Each jaw of an angular gripper is a lever, turned by a pin on the piston rod. Datum: the jaw's pivot; the gripper's centre line is 10.5 mm inward.
- Pivot: 3 m6 hardened dowel, in a slot 4.99 mm wide after coating.
- Drive pin: 3 m6, on the centre line. It moves from 4.4 mm below the pivot (jaw 3° past parallel) to 0.1 mm above. Both jaws use this pin, inside a fork slot 5.2 mm wide.
- Force at the pin: up to 87 N, sliding, four cycles a second, greased once; 174 N if the other jaw carries nothing.
- Tip: two M3 screws 8 mm apart with a 2.5 mm dowel midway, 11.6 mm above the pivot. Static pull 30 N.
- A cover 3.8 mm above the pivot reaches to 7 mm from the centre line.
- Play at the pivot under 0.02 mm.
- 6,000 a year, ideally one design for both sides.

A 3 mm pin on a flat gives a line contact of up to about 1,330 MPa, so the jaw has to be hard. I mill it from O1 flat stock, harden it to 58 HRC and grind the faces, bore and drive slot. Nickel covers everything but the bore and the slot.

The jaw is ground to 4.93 mm thick and keeps 0.05 mm of side play once plated. The arm's end is thinned to 2.4 mm, just under half, so two identical jaws, one turned round, overlap on the pin.

The drive slot is 3.02 mm wide and open at the end, so the jaw can be fed onto the pin from the side. A cross relief at its root gives the grinding wheel its run-out. The upper prong is 1.55 mm deep there. With 174 N acting 1.73 mm further out, it bends at about 313 MPa.

The upright is 7 mm wide above its neck and reaches 18.4 mm from the pivot, which holds the two 3.2 mm screw holes and the dowel hole.

CAD program (CadQuery, mm):

```python
"""Finger."""

from math import atan, cos, degrees, radians, sin
import cadquery as cq

RUNNING = 0.05
PIN_PLAY = 0.02  # ground and left unplated; 0.012 to 0.018 on an m6 pin
NICKEL, ANODISE = 0.005, 0.01  # coats of fingers and head; half of the anodising grows outward
EDGE = 0.3
JAW_SLOT_W = 5
PIVOT_D = 3
PIVOT_X = 10.5
FINGER_W, FINGER_L, FINGER_CRANK, TIP_R = 7, 18.4, 0.7, 0.7
FINGER_T = JAW_SLOT_W - RUNNING - ANODISE - 2 * NICKEL  # keeps its running play once both are coated
HUB_R = FINGER_CRANK + FINGER_W / 2
TIP_SCREW_D, TIP_DOWEL_D, TIP_DOWEL_Z, TIP_PITCH = 3.2, 2.52, 11.6, 4  # a gripping tip takes two M3 screws and a dowel; 2.5 H8 once plated
NECK_Z, NECK_ANGLE, NECK_R = 7.4, 13, 8
ROOT_R = 2.2
ARM_L, ARM_W, PRONG_R = 12.5, 6.4, 0.8
LAP_START, LAP_T, LAP_R = 7.5, 2.4, 0.5  # the two arms overlap on the drive pin
RELIEF_L, RELIEF_W = 3.3, 1.6  # run-out for the wheel that grinds the drive slot's flanks
SLOT_END_PLAY = 0.15  # behind the drive pin, with the fingers open
CLOSED_LEAN = 3
DRIVE_PIN_D = 3
DRIVE_DROP = 4.4  # the drive pin lies this far below the pivots when the fingers are closed
DRIVE_SLOT_W = DRIVE_PIN_D + PIN_PLAY
DRIVE_SLOT_START = PIVOT_X - DRIVE_PIN_D / 2 - SLOT_END_PLAY + RELIEF_W / 2
ARM_SLOPE = degrees(atan(DRIVE_DROP / PIVOT_X)) - CLOSED_LEAN


def on_arm(along, across=0):
    """A finger's (x, z) so far from the pivot along its arm, and so far above the arm's centre line."""
    slope = radians(ARM_SLOPE)
    return -along * cos(slope) - across * sin(slope), -along * sin(slope) + across * cos(slope)


def crossing(p, u, q, v):
    """Where the line through p along u meets the line through q along v."""
    t = ((q[0] - p[0]) * v[1] - (q[1] - p[1]) * v[0]) / (u[0] * v[1] - u[1] * v[0])
    return p[0] + t * u[0], p[1] + t * u[1]


def finger_outline():
    """The L-shaped lever: the finger stands on the hub, and the arm points at the rod."""
    inner = FINGER_CRANK - FINGER_W / 2
    neck = (sin(radians(NECK_ANGLE)), -cos(radians(NECK_ANGLE)))
    root = crossing((inner, NECK_Z), neck, on_arm(0, ARM_W / 2), on_arm(1))
    under_hub, under_tip = on_arm(0, -HUB_R), on_arm(ARM_L, -ARM_W / 2)
    heel = crossing((HUB_R, 0), (0, -1), under_hub, (under_tip[0] - under_hub[0], under_tip[1] - under_hub[1]))
    corners = [((HUB_R, FINGER_L), TIP_R), ((inner, FINGER_L), TIP_R), ((inner, NECK_Z), NECK_R), (root, ROOT_R),
               (on_arm(ARM_L, ARM_W / 2), PRONG_R), (under_tip, PRONG_R), (heel, HUB_R)]
    places = [place for place, _ in corners]
    outline = cq.Sketch().polygon(places + places[:1])
    for (x, z), radius in corners:
        outline = outline.reset().vertices(cq.selectors.NearestToPointSelector((x, z, 0))).fillet(radius)
    return outline.reset()


holes = [(0, 0, PIVOT_D + PIN_PLAY), (FINGER_CRANK, TIP_DOWEL_Z, TIP_DOWEL_D),
         (FINGER_CRANK, TIP_DOWEL_Z - TIP_PITCH, TIP_SCREW_D), (FINGER_CRANK, TIP_DOWEL_Z + TIP_PITCH, TIP_SCREW_D)]
profile = finger_outline()
for x, z, d in holes:
    profile = profile.push([(x, z)]).circle(d / 2, mode="s").reset()
finger = (
    cq.Workplane("XZ")
    .placeSketch(profile)
    .extrude(FINGER_T / 2, both=True)
    .faces("|Y")
    .edges()
    .chamfer(EDGE)
)

# Half lap at the arm's end, with a lead-in at its tip and at its shoulder
lead_ins = (
    cq.Workplane("XY")
    .pushPoints([(-ARM_L, FINGER_T / 2 - LAP_T), (-LAP_START, -FINGER_T / 2)])
    .polygon(4, 2 * EDGE)
    .extrude(ARM_W, both=True)
)
lap = (
    cq.Workplane("XY")
    .box(ARM_L, FINGER_T, 2 * ARM_W)
    .edges("|Z")
    .fillet(LAP_R)
    .translate((-LAP_START - ARM_L / 2, -LAP_T, 0))
    .union(lead_ins)
)
finger = finger.cut(lap.rotate((0, 0, 0), (0, 1, 0), -ARM_SLOPE))

# Open slot for the drive pin
drive_slot = (
    cq.Workplane("XZ")
    .moveTo(-DRIVE_SLOT_START - ARM_W / 2, 0)
    .rect(ARM_W, DRIVE_SLOT_W)
    .extrude(FINGER_T, both=True)
    .moveTo(-DRIVE_SLOT_START, 0)
    .slot2D(RELIEF_L, RELIEF_W, 90)
    .extrude(FINGER_T, both=True)
    .moveTo(-ARM_L, 0)
    .polygon(4, DRIVE_SLOT_W + 2 * EDGE)
    .extrude(FINGER_T, both=True)
)
finger = finger.cut(drive_slot.rotate((0, 0, 0), (0, 1, 0), -ARM_SLOPE))

result = finger
```
